Below a robot's elbow, a cable bundle must be kept on the joint axis, so that it doesn't rub on the edge of the steel sleeve above. The guide holds a bought plastic bush in which the bundle turns.

- Datum: the joint axis. Two M4 spacers, 12 mm long, hang from the casting at 28 mm on either side of it.
- The bush snaps into a 28 mm hole in 3 mm sheet; its flange is 32 mm across.
- Two grease plugs in the casting above lie at (15.5, 22.1) and (−15.5, −22.1) mm, with the spacers on x. A 4 mm hex key must reach them from below.
- Load: the side pull of an 18 mm bundle that twists ±145°; a few newtons.
- Inside a closed arm, with some grease about.
- 300 a year.

A flat plate across the two spacers is enough, and the bush settles its thickness at 3 mm. It is laser-cut from mild steel and zinc plated, with no bend or thread.

The outline is a rounded diamond, about 74 × 46 mm. A disc wide enough for the spacers would cover both grease plugs, which lie 27 mm from the axis. The diamond's slanted edges pass about 4 mm inside the plugs' centres, so the key goes straight up beside them.

The 28 mm hole keeps nearly 9 mm of metal to those edges, well outside the bush's flange. Round the 4.5 mm screw holes at least 5.7 mm remains. With a load of a few newtons, handling decides these widths, not strength.

The model, in FreeCAD:

```python
"""Harness guide. Under J2 the harness turns freely in its bush, clear of the sleeve's edge."""

import math

import FreeCAD as App
import Part
from FreeCAD import Vector

CLEAR = {3: 3.4, 4: 4.5, 5: 5.5}


def circle_of(d, count, start=0):
    return [(d / 2 * math.cos(a), d / 2 * math.sin(a)) for a in (math.radians(start + 360 * k / count) for k in range(count))]


CLAMP_SPAN = 56
CLAMP_T = 3
GUIDE_SCREWS, GUIDE_HOLE = circle_of(CLAMP_SPAN, 2), 28


def rounding(before, corner, after, radius):
    """Where an arc of that radius leaves the first leg of a corner, its middle, and where it meets the second."""
    u, v = (before - corner).normalize(), (after - corner).normalize()
    half = math.acos(u.dot(v)) / 2
    leg = radius / math.tan(half)
    return corner + u * leg, corner + (u + v).normalize() * (radius / math.sin(half) - radius), corner + v * leg


def outline(corners):
    """The face inside rounded corners."""
    points = [Vector(x, y, 0) for x, y, r in corners]
    arcs = [rounding(a, p, b, c[2]) for a, p, b, c in zip(points[-1:] + points[:-1], points, points[1:] + points[:1], corners)]
    edges = []
    for arc, following in zip(arcs, arcs[1:] + arcs[:1]):
        edges.append(Part.Arc(*arc).toShape())
        edges.append(Part.LineSegment(arc[2], following[0]).toShape())
    return Part.Face(Part.Wire(edges))


guide = outline([(-43, 0, 7), (0, -27, 21), (43, 0, 7), (0, 27, 21)]).extrude(Vector(0, 0, CLAMP_T))
window = Part.makeCylinder(GUIDE_HOLE / 2, CLAMP_T)
screws = [Part.makeCylinder(CLEAR[4] / 2, CLAMP_T, Vector(x, y, 0)) for x, y in GUIDE_SCREWS]

result = guide.cut([window] + screws)
Part.show(result)
```
